- Purpose: hangs a small servo motor under a robot's elbow so that its belt can be tensioned.
- Datum: the motor's axis and its mounting face; "up" is toward the driven pulley.
- Motor: 40 square, 0.6 kg, 95 long behind the face. Pilot 30 mm, two 4.5 mm holes for M4 screws on a 46 circle at 45° to the vertical, upper left and lower right as seen from the shaft's end. The screws come from behind, into a loose nut plate, 3 thick, in front of the bracket.
- Elbow: flat underside 3.9 below the motor's axis, with a window 48 wide that the motor enters. Four M4 threads face down, 9 and 19 behind the mounting face and 29.5 to either side of the axis.
- Belt: pulls up with about 60 N, 18.5 in front of the mounting face.
- Take-up: at least 0.8 mm up and down.
- Room under the elbow: 30 deep, inside a cover that narrows from 73 wide at the elbow to 70 at 20 deep and 68 at 30.
- 300 a year.

The motor sits half inside the elbow while its threads lie outside the window. The bracket therefore needs a face that passes the window and two ears that do not. The face is 46 wide, 1 mm clear on each side. A strip along its lower edge, 11 high, reaches out to the ears; these rise beside the face and bend back flat under the elbow. The ears span 68 and reach 21 below the elbow, where the cover is 69.6 wide inside: 0.8 clear on each side.

It is one blank of 3 mm DC01, cut by laser, bent and zinc plated. Gaps of 2 mm part the ears from the face, so that they bend without pulling it out of flat.

The belt's pull acts 17 from the ears' upright legs: 60 x 17 = 1.0 N m. The motor's weight behind them adds 0.3. Two legs of 9 x 3 have a section of 27 mm³, which gives about 50 MPa.

The openings for the pilot and both motor screws are upright slots with 2 mm of travel. The motor moves 1 mm either way, while the bracket stays bolted to the elbow.

The part in build123d (millimetres):

```python
"""Motor bracket, drawn in its place on the elbow.

x points forward along the motor's shaft, and z up. The mounting face lies at x = 3, the motor's axis at y = 0, z = -64.15.
J4 is the joint that this motor drives.
"""

import math
from collections import namedtuple
from build123d import *

PITCH = {2: 0.4, 2.5: 0.45, 3: 0.5, 4: 0.7, 5: 0.8, 6: 1, 8: 1.25, 10: 1.5, 12: 1.75}  # ISO 261 coarse
CLEAR = {2: 2.4, 2.5: 2.9, 3: 3.4, 4: 4.5, 5: 5.5, 6: 6.6, 8: 9, 10: 11}  # ISO 273 medium
LEAD_IN = 0.5  # chamfer at the mouth of a seat
FLIP = Rot(180, 0, 0)


def polar(radius, angle):
    return radius * math.cos(math.radians(angle)), radius * math.sin(math.radians(angle))


def circle_of(at, pcd, count, start=0):
    """Places on a bolt circle round the z axis of at."""
    return [at * Pos(*polar(pcd / 2, start + 360 * k / count)) for k in range(count)]


def spots(at, points):
    return [at * Pos(*point) for point in points]


def facing(origin, way, x_dir):
    return Location(Plane(origin=origin, x_dir=x_dir, z_dir=way))


def near(y, x=0, z=0):
    return facing((x, -y, z), (0, -1, 0), (1, 0, 0))


def rod(at, d, z0, z1):
    return at * Solid.make_cylinder(d / 2, z1 - z0, Plane.XY.offset(z0))


def cone(at, d0, d1, z0, z1):
    return at * Solid.make_cone(d0 / 2, d1 / 2, z1 - z0, Plane.XY.offset(z0))


def outline(circles, inset=0):
    """Arcs and straights, anticlockwise round circles (x, y, r); r < 0 is a hollow turn."""
    turns = [(Vector(x, y), r - inset) for x, y, r in circles]
    normals = [math.atan2((b - a).Y, (b - a).X) - math.acos((ra - rb) / (b - a).length) for (a, ra), (b, rb) in zip(turns, turns[1:] + turns[:1])]
    edges = []
    for k, (centre, r) in enumerate(turns):
        start, end = normals[k - 1], normals[k]
        sweep = (end - start) % math.tau if r > 0 else -((start - end) % math.tau)
        arc = [centre + Vector(math.cos(t), math.sin(t)) * r for t in (start, start + sweep / 2, end)]
        following, radius = turns[(k + 1) % len(turns)]
        edges += [Edge.make_three_point_arc(*arc), Edge.make_line(arc[2], following + Vector(math.cos(end), math.sin(end)) * radius)]
    return Wire(edges)


def prism(at, circles, z0, z1, inset=0):
    return at * Solid.extrude(Face(Pos(0, 0, z0) * outline(circles, inset)), (0, 0, z1 - z0))


def cut(*solids):
    add(list(solids), mode=Mode.SUBTRACT)


Holes = namedtuple("Holes", "kind d depth places head cored pitch", defaults=(None, 0, None))


def passing(size, wall, places, head=None):
    return Holes("drill", CLEAR[size], wall, places, head)


def drill(table):
    """Cuts a piece's faces, seats and holes."""
    for kind, d, depth, places, head, *_ in table:
        if kind == "flat":
            split(bisect_by=Plane(places[0]), keep=Keep.BOTTOM)
        elif kind == "pocket":
            cut(prism(places[0], d, -depth, 1))
        else:
            cut(*[rod(at, d, -depth - ("through" in kind or kind == "drill"), 1) for at in places])
        if kind == "tap":
            cut(*[rod(at, d - PITCH[d], -depth - 2 * PITCH[d], -depth) for at in places])
        if kind == "seat":
            cut(*[cone(at, d, d + 2 * LEAD_IN, -LEAD_IN, 0) for at in places])
        if head:
            cut(*[rod(at, head[0], -head[1], 3) if head[1] else cone(at, d, head[0] + 0.4, (d - head[0]) / 2, 0.2) for at in places])


def folded(points, thickness, z0, z1, radius=1):
    """A bent strip, seen along z: its sheet lies left of the line through points; radius is the inner one, in thicknesses."""
    line = [Vector(*p) for p in points]
    lefts = [Vector(-(b - a).Y, (b - a).X).normalized() for a, b in zip(line, line[1:])]
    mitres = [lefts[0], *[(m + n) / (1 + m.dot(n)) for m, n in zip(lefts, lefts[1:])], lefts[-1]]
    other = [p + n * thickness for p, n in zip(line, mitres)]
    face = Face(Wire.make_polygon(line + other[::-1]))
    for k, (m, n) in enumerate(zip(lefts, lefts[1:]), 1):
        for corner, outer in ((line[k], m.cross(n).Z > 0), (other[k], m.cross(n).Z < 0)):
            face = face.fillet_2d(thickness * (radius + outer), [face.vertices().sort_by_distance(corner)[0]])
    return Solid.extrude(Pos(0, 0, z0) * face, (0, 0, z1 - z0))


Reducer = namedtuple("Reducer", "od flange pcd screws size body depth out length bore shaft out_d out_pcd out_screws out_size in_d in_pcd pin")
SIZE_17 = Reducer(84, 7, 74, 12, 3, 64, 28.5, 20, 56.5, 19, 24, 54, 40, 12, 3, 32, 25.5, 3)


def input_end(r):
    return r.out + 1 - r.length


Frame = namedtuple("Frame", "w corner flange pilot pcd size screws shaft reach key brake encoder socket")
FRAME_40 = Frame(40, 3, 5, 30, 46, 4, 2, 8, 25, 3, 28, 19, 8)


def servo_circle(f, at=Pos()):
    return circle_of(at, f.pcd, f.screws, 45)


Tooth = namedtuple("Tooth", "pitch land back groove sunk tip aside high round root")
HTD_3M = Tooth(3, 0.381, 0.799, 1.9, 0.35, 0.3, 1.28, 1.17, 0.86, 0.27)
Belt = namedtuple("Belt", "tooth teeth width driven driving")
J4_BELT = Belt(HTD_3M, 80, 9, 44, 30)
PULLEY_W = 12
PULLEY_NEST = 5


def pitch_r(tooth, teeth):
    return teeth * tooth.pitch / math.tau


def centres(b):
    """The distance between the axes that the belt's length gives."""
    r1, r2 = pitch_r(b.tooth, b.driven), pitch_r(b.tooth, b.driving)
    c = b.teeth * b.tooth.pitch / 2
    for _ in range(20):
        a = math.asin((r1 - r2) / c)
        c = (b.teeth * b.tooth.pitch - r1 * (math.pi + 2 * a) - r2 * (math.pi - 2 * a)) / (2 * math.cos(a))
    return c


Drive = namedtuple("Drive", "unit belt plate motor rotor pinion")


def belt_drive(unit, low, belt, stand, hub_out=False, turn=0):
    """unit: the reducer's place, x toward the motor; low: the belt's middle on its z; stand: the motor's face on its z."""
    way = Pos() if stand < low else FLIP
    motor = unit * Pos(centres(belt), 0, stand) * way
    rotor = motor * Rot(0, 0, 180 / belt.driving * (belt.teeth % 2))
    return Drive(unit, unit * Pos(0, 0, low), motor, motor * Rot(0, 0, turn), rotor, rotor * Pos(0, 0, abs(stand - low)) * (FLIP if hub_out else Pos()))


def belt_level(r):
    return input_end(r) + PULLEY_NEST - PULLEY_W / 2


ELBOW_LOW = -68
J4_SEAT = 58
BRACKET_T = 3
J4 = belt_drive(facing((J4_SEAT, 0, 0), (1, 0, 0), (0, 0, -1)), belt_level(SIZE_17), J4_BELT, belt_level(SIZE_17) - 18.5, turn=180)
J4_MOTOR_X, J4_MOTOR_Z = J4.motor.position.X, J4.motor.position.Z
EAR_SCREWS = [(J4_MOTOR_X - x, y) for x in (9, 19) for y in (-29.5, 29.5)]
BRACKET_UP, BRACKET_DOWN, BRACKET_HALF, EAR_IN, EAR_OUT, EAR_L = J4_MOTOR_Z + 23, J4_MOTOR_Z - 25, 23, 25, 34, 25
EAR_LINE, EAR_ROOT, J4_TRAVEL = [(J4_MOTOR_X + BRACKET_T, BRACKET_DOWN), (J4_MOTOR_X + BRACKET_T, ELBOW_LOW), (J4_MOTOR_X - EAR_L, ELBOW_LOW)], 11, 2
J4_SLOTS = [at.position for at in servo_circle(FRAME_40, J4.motor)]

with BuildPart() as bracket:
    add([near(0) * folded(EAR_LINE, BRACKET_T, *y) for y in ((EAR_IN, EAR_OUT), (-EAR_OUT, -EAR_IN))])
    with BuildSketch(Plane.YZ.offset(J4_MOTOR_X)):
        with Locations((0, BRACKET_DOWN)):
            Rectangle(2 * BRACKET_HALF, BRACKET_UP - BRACKET_DOWN, align=(Align.CENTER, Align.MIN))
            Rectangle(2 * EAR_IN, EAR_ROOT, align=(Align.CENTER, Align.MIN))
        with Locations((0, J4_MOTOR_Z)):
            SlotCenterToCenter(J4_TRAVEL, FRAME_40.pilot + 0.4, rotation=90, mode=Mode.SUBTRACT)
        with Locations(*[(spot.Y, spot.Z) for spot in J4_SLOTS]):
            SlotCenterToCenter(J4_TRAVEL, CLEAR[4], rotation=90, mode=Mode.SUBTRACT)
    extrude(amount=BRACKET_T)
    drill([passing(4, BRACKET_T, spots(Pos(0, 0, ELBOW_LOW), EAR_SCREWS))])

result = bracket.part
```
